This part joins two track wheels and turns with them in a leg's two bearings. On it lie, in order, a wheel's 10 mm web, a 15 mm bearing, a 42 mm spacer, a second bearing and a second web, 92 mm in all, the bores being nominally 25 mm; they must be clamped together as one, with a low M24 × 1.5 locking nut, 12 mm high, at the inner end. From the middle of the stack there is room to the plane of a frame plate 69 mm inward and to that of the track guard's edge 68 mm outward, a skid turn puts 0.9 kN sideways on the track 125 mm below the axis, and sixteen are needed a year, for wet and grit.

A skid turn bends the axle with 0.9 kN × 125 mm = 113 N m. I use 42CrMo4 bar, turned and painted black. Even if all of that moment reached the thinnest section, the 21.6 mm thread undercut, it would make about 114 MPa, far below what this steel carries.

The journal is 25.01 mm, a light press in the bearings, and runs from the head to 4 mm inside the inner wheel's web. The thread is M24, just smaller, so wheels and bearings pass over it. The undercut lies inside the inner wheel's web, so the nut pulls on the wheel and not on the end of the thread.

At the outer end a head of 64 × 8 mm clamps the other wheel and covers its middle. Two 5.5 mm holes in it take a pin spanner. Head and thread end stop 14 and 8 mm short of the planes of guard and frame.

CAD program (CadQuery, mm):

```python
"""Wheel axle. Its black head is the hub cap."""

import cadquery as cq

LEAD = 0.5
SEAT = 0.01

WHEEL_WEB = (2, 10)
WHEEL_BEARING = (25, 52, 15)
EYE_SPAN = 72
AXLE_CAP_D, AXLE_CAP, AXLE_THREAD, AXLE_NUT = 64, 8, 24, 12

WHEEL_FACE = EYE_SPAN / 2 + WHEEL_WEB[1]


def length(d, bottom, top):
    """A round length of the axle between two heights."""
    return cq.Workplane("XY", origin=(0, 0, bottom)).circle(d / 2).extrude(top - bottom)


thread = length(AXLE_THREAD, -WHEEL_FACE - AXLE_NUT - 3, 3 - WHEEL_FACE).edges("<Z").chamfer(LEAD)
undercut = length(AXLE_THREAD - 2.4, 3 - WHEEL_FACE, 6 - WHEEL_FACE)
seat = length(WHEEL_BEARING[0] + SEAT, 6 - WHEEL_FACE, WHEEL_FACE).edges("<Z").chamfer(LEAD)
cap = length(AXLE_CAP_D, WHEEL_FACE, WHEEL_FACE + AXLE_CAP).edges("%CIRCLE").chamfer(LEAD)

axle = thread.union(undercut).union(seat).union(cap)
axle = axle.cut(
    cq.Workplane("XY", origin=(0, 0, WHEEL_FACE + AXLE_CAP))
    .pushPoints([(18, 0), (-18, 0)])
    .circle(5.5 / 2)
    .extrude(-5)
)  # for a pin spanner

result = axle
```
